Two parallel struts carry the forearm of a prosthesis from its elbow drive; this is the outer one. Take the elbow axis as datum, with x along the forearm and y downward. The drive's housing is 48 mm across here and has twelve M3 screws on a 54 mm circle, one of them 37 degrees below x. A cross block between the struts has M4 threads at x = 54, 77 and 89 mm, all at y = 25 mm. A light round cover is held by an M3 screw at x = 28, y = 25.5 mm. The forearm shell's floor lies at y = 32 mm. The worst load is 230 N, 262 mm from the axis, shared by both struts. The yearly need is 60.

The load bends the strut in its own plane, so a flat plate on edge is the right form, and it can be laser cut. I use 3 mm 7075.

A ring 61.6 mm across, with a 48.1 mm bore, fits over the housing and takes the twelve screws. Each of them sees about 60 N m / 27 mm / 12 = 190 N if this strut took everything. From the ring an arm runs forward to x = 94 mm, between y = 14 and 32 mm, so its lower edge rests on the shell's floor. At x = 44 mm, where the arm has narrowed to 18 mm, half of 230 N × 218 mm is 25 N m. The section modulus is 3 × 18² / 6 = 162 mm³, which gives 155 MPa.

The three 4.5 mm holes for the block lie near the arm's middle line, so the first of them raises that only to about 170 MPa. The cover's M3 thread is cut in the plate itself. Close and tapped holes are drilled in a jig.

CAD program (CadQuery, mm):

```python
"""Outer strut."""

import math
import cadquery as cq

CLEARANCE = {2: 2.4, 2.5: 2.9, 3: 3.4, 4: 4.5}
GEAR_R = 24
SPLINE_PCD = 54
SPLINE_SCREWS = 12
LOCK_ANGLE = 22
SPLINE_PHASE = LOCK_ANGLE + 15
STRUT_T, STRUT_R, STRUT_TOP, STRUT_LOW, STRUT_END = 3, 30.8, 14, 32, 94
BLOCK_TOP = 18
BLOCK_SIDE_SCREWS = {-1: (54, 77, 89), 1: (77, 89)}
BALL_SCREW = (28, 25.5)


def polar(radius, angle):
    return radius * math.cos(math.radians(angle)), radius * math.sin(math.radians(angle))


def circle_of(diameter, count, phase=0):
    return [polar(diameter / 2, phase + 360 * k / count) for k in range(count)]


SPLINE_HOLES = circle_of(SPLINE_PCD, SPLINE_SCREWS, SPLINE_PHASE)
BLOCK_HOLES = {side: [(x, (BLOCK_TOP + STRUT_LOW) / 2) for x in row] for side, row in BLOCK_SIDE_SCREWS.items()}
bore = GEAR_R
holes = [(CLEARANCE[3], SPLINE_HOLES), (CLEARANCE[4], BLOCK_HOLES[-1])]

arm = (
    cq.Sketch()
    .polygon([(0, 0), (24, 0), (32, STRUT_TOP - 2), (44, STRUT_TOP), (STRUT_END, STRUT_TOP), (STRUT_END, STRUT_LOW), (24, STRUT_LOW), (0, STRUT_R - 0.2), (0, 0)])
    .vertices(">X")
    .fillet(3)
    .reset()
    .vertices(cq.selectors.NearestToPointSelector((24, STRUT_LOW, 0)))
    .fillet(20)
    .reset()
)

plate = (
    cq.Workplane("XY")
    .circle(STRUT_R)
    .extrude(STRUT_T)
    .union(cq.Workplane("XY").placeSketch(arm).extrude(STRUT_T))
    .cut(cq.Workplane("XY").circle(bore + 0.05).extrude(STRUT_T))
)
for size, places in holes + [(3, [BALL_SCREW])]:
    plate = plate.cut(cq.Workplane("XY").pushPoints(places).circle(size / 2).extrude(STRUT_T))

result = plate
```
